- Takes the upward thrust of a wheel's suspension springs in a mobile robot, and holds the screw that adjusts them.
- Stands out from the flat face of a 50 mm square steel post, a tube with a 2.5 mm wall and corners rounded to 5 mm. The springs' vertical axis is 26.5 mm from that face, in line with the post's middle.
- An M8 screw runs down this axis onto the spring cap. A lock nut, 13 mm across flats, tightens against the underside.
- Thrust: up to 600 N at full wheel travel, repeated on every bump.
- A frame wall runs alongside, 25 mm from the axis.
- Dry indoor use.
- 600 a year, two to each robot.

This is a short cantilever with a thread in it. The moment at the post is 600 N × 26.5 mm = 15.9 N m. A plate 38 mm wide and 7.94 mm thick has a section modulus of 399 mm³, so it sees 40 MPa. S235 yields at 235, but repeated bumps tire the toe of the weld first, which bears a swing of about 80 MPa two million times. The lug itself has twice the strength it needs.

The same thickness gives M8 just over six turns, so the screw runs in the plate itself.

The post's 2.5 mm wall is the weaker place. If the tube's sides gave no help, the moment would bend a strip of wall 38 mm wide, half of it above the lug and half below: 15,900 N mm / 2 / 38 mm = 209 N mm per mm, which is 201 MPa. The sides do help, but this sum can't say how much. Before the frame is released, either a welded post must stand two million pushes of 600 N, or the post must have a 4 mm wall, which brings the same sum down to 78 MPa.

At 38 mm the lug stays on the 40 mm of flat between the post's rounded corners, so the weld runs along its top and bottom edges, and it clears the wall by 6 mm. It runs 13 mm past the screw's axis, so the lock nut bears on its whole face. The two free corners are rounded to 16 mm.

It is laser-cut, tapped, welded to the post and coated with the frame, with a plug in its thread.

The part in FreeCAD (millimetres):

```python
"""Stop lug. Stands out from a rear post, and takes the thrust of a wheel's two suspension springs.

The origin is on the screw's axis at the lug's underside; the post's face is at y = 26.5.
"""

import FreeCAD as App
import Part
from FreeCAD import Vector

WALL_T = 3.04
PLATE_T = 7.94
SIDES = (1, -1)


def both(*points):
    """Each point on the left and on the right."""
    return [(side * x, y) for x, y in points for side in (SIDES if x else (1,))]


REAR_HEAD = (206.5, 162.5)
BAY_HALF = 169.5
POST = 50
WALL_OUT = BAY_HALF + WALL_T
REAR_POST = (WALL_OUT + POST / 2, REAR_HEAD[1])
BAY_REAR = REAR_POST[1] + POST / 2
SPRINGS = both((REAR_POST[0], 111))
STOP_LUG_W = 38

lug = Part.makeBox(
    STOP_LUG_W,
    BAY_REAR - POST - SPRINGS[0][1] + 13,
    PLATE_T,
    Vector(-STOP_LUG_W / 2, -13, 0),
)
front_corners = [
    e for e in lug.Edges
    if abs(e.CenterOfMass.z - PLATE_T / 2) < 1e-3 and e.CenterOfMass.y < 0
]
lug = lug.makeFillet(16, front_corners)
lug = lug.cut(Part.makeCylinder(8 / 2, PLATE_T + 2, Vector(0, 0, -1)))

result = lug
Part.show(result)
```
